- Function: shares one 11.1 V battery among nine servos in a small mobile robot, through a 25 A main fuse, a relay and a 2.5 A fuse for each servo, and joins their data lines to a serial adapter. One more 2.5 A fuse guards the feed to the main switch and the stop button.
- Mounting: M2.5 threads in four posts, at x ±42, y ±26 mm from the board's centre. The posts leave 5 mm behind the board.
- Room: 100 × 64 mm.
- Leads: ten with three-pin plugs at 2.5 mm pitch, whose headers are 10 × 3.8 mm; most arrive from the −y side. Also a battery plug with pins 7.2 mm apart, and two-pin plugs for the main switch, the stop button and a converter.
- Current: 2.3 A per servo at stall, 20.7 A in all.
- Plugs must pull out by hand.
- Dry indoor use, with light shaking from driving. Five boards a year.

Ten servo-type headers decide the layout. End to end they would take 10 × 10 = 100 mm, all the room there is. Turned side by side at 7.5 mm pitch they take 71 mm and leave 3.7 mm between housings. That is too narrow for a fingertip, so a plug is gripped by its two ends, which a single row leaves free. They stand in one row near the −y edge, where most leads arrive.

That gives a board of 92 × 60 mm with 2 mm corners and four 2.7 mm screw holes. It is 1.6 mm FR4, etched and drilled, which needs no tooling at five a year.

The heavy parts fill the other half: battery plug, blade fuse holder and relay sit close together, so the 21 A path is short. All three have leads through the board, which hold against the pull of a plug better than surface pads. Holes follow the pins, from 0.75 mm for the stop button's header to 4.5 mm for the battery plug. The converter and stop headers sit at the +x edge, and a capacitor at the −x edge.

The main fuse cannot guard a servo's lead: it passes 25 A, and the plug's contacts are rated 3 A. So the nine servos and the control circuit each get a 2.5 A fuse of their own. The board has no holes for these ten; they must be surface-mount fuses, on etched pads.

The model, in FreeCAD:

```python
"""Junction board."""

import FreeCAD as App
import Part
from FreeCAD import Vector

M2_5_CLEAR = 2.7
BOARD = (92, 60, 1.6)
BOARD_HOLES = (84, 52)
BOARD_CORNER = 2
JST_EH3 = (3, 2.5, 0.95, 10, 3.8, 6, 2)
JST_EH2 = (2, 2.5, 1, 7.5, 3.8, 6, 2)
JST_VH2 = (2, 3.96, 1.7, 7.9, 8.5, 10.9, 5.6)
JST_PH2 = (2, 2, 0.75, 5.9, 4.5, 6, 2)
XT60 = (2, 7.2, 4.5, 15.5, 8.1, 12, 8)
BUS_COUNT, BUS_PITCH, BUS_Y = 10, 7.5, -22
BUS_HEADERS = [((k - (BUS_COUNT - 1) / 2) * BUS_PITCH, BUS_Y, -90) for k in range(BUS_COUNT)]
SUPPLY_HEADER, SWITCH_HEADER, STOP_HEADER, BATTERY_HEADER = (41, -2, 90), (29, 24.5, 0), (41, 9, 90), (-32, 7, 180)
FUSE_AT, FUSE_PINS, FUSE_HOLE = (-26, 20, 0), (9.92, 3.4), 1.78  # Keystone 3568
CAPACITOR_AT, CAPACITOR_PITCH, CAPACITOR_HOLE = (-41, -9, -90), 3.5, 0.8
RELAY_AT, RELAY_PINS = (12, 8, 180), ((15.2, 8.9, 1.6), (17.74, -8.9, 1.6), (2.54, 5.1, 1.1), (2.54, -5.1, 1.1))  # Rayex L90AS: x, y, hole


def on_board(x, y, angle):
    return App.Placement(Vector(x, y, 0), App.Rotation(Vector(0, 0, 1), angle))


def grid(x_pitch, y_pitch, columns, rows):
    return [
        ((i - (columns - 1) / 2) * x_pitch, (j - (rows - 1) / 2) * y_pitch)
        for i in range(columns)
        for j in range(rows)
    ]


def drills(at, points, diameter):
    place = on_board(*at)
    return [
        Part.makeCylinder(diameter / 2, BOARD[2] + 2, place.multVec(Vector(x, y, -1)))
        for x, y in points
    ]


HEADERS = [*[(JST_EH3, at) for at in BUS_HEADERS], (JST_EH2, SUPPLY_HEADER), (JST_VH2, SWITCH_HEADER), (JST_PH2, STOP_HEADER), (XT60, BATTERY_HEADER)]

board = Part.makeBox(*BOARD, Vector(-BOARD[0] / 2, -BOARD[1] / 2, 0))
corners = [e for e in board.Edges if e.BoundBox.ZLength > BOARD[2] / 2]
board = board.makeFillet(BOARD_CORNER, corners)

holes = drills((0, 0, 0), grid(*BOARD_HOLES, 2, 2), M2_5_CLEAR)
for kind, at in HEADERS:
    holes += drills(at, grid(kind[1], 0, kind[0], 1), kind[2])
holes += drills(FUSE_AT, grid(*FUSE_PINS, 2, 2), FUSE_HOLE)
holes += drills(CAPACITOR_AT, grid(CAPACITOR_PITCH, 0, 2, 1), CAPACITOR_HOLE)
for x, y, hole in RELAY_PINS:
    holes += drills(RELAY_AT, [(x, y)], hole)

result = board.cut(holes)
Part.show(result)
```
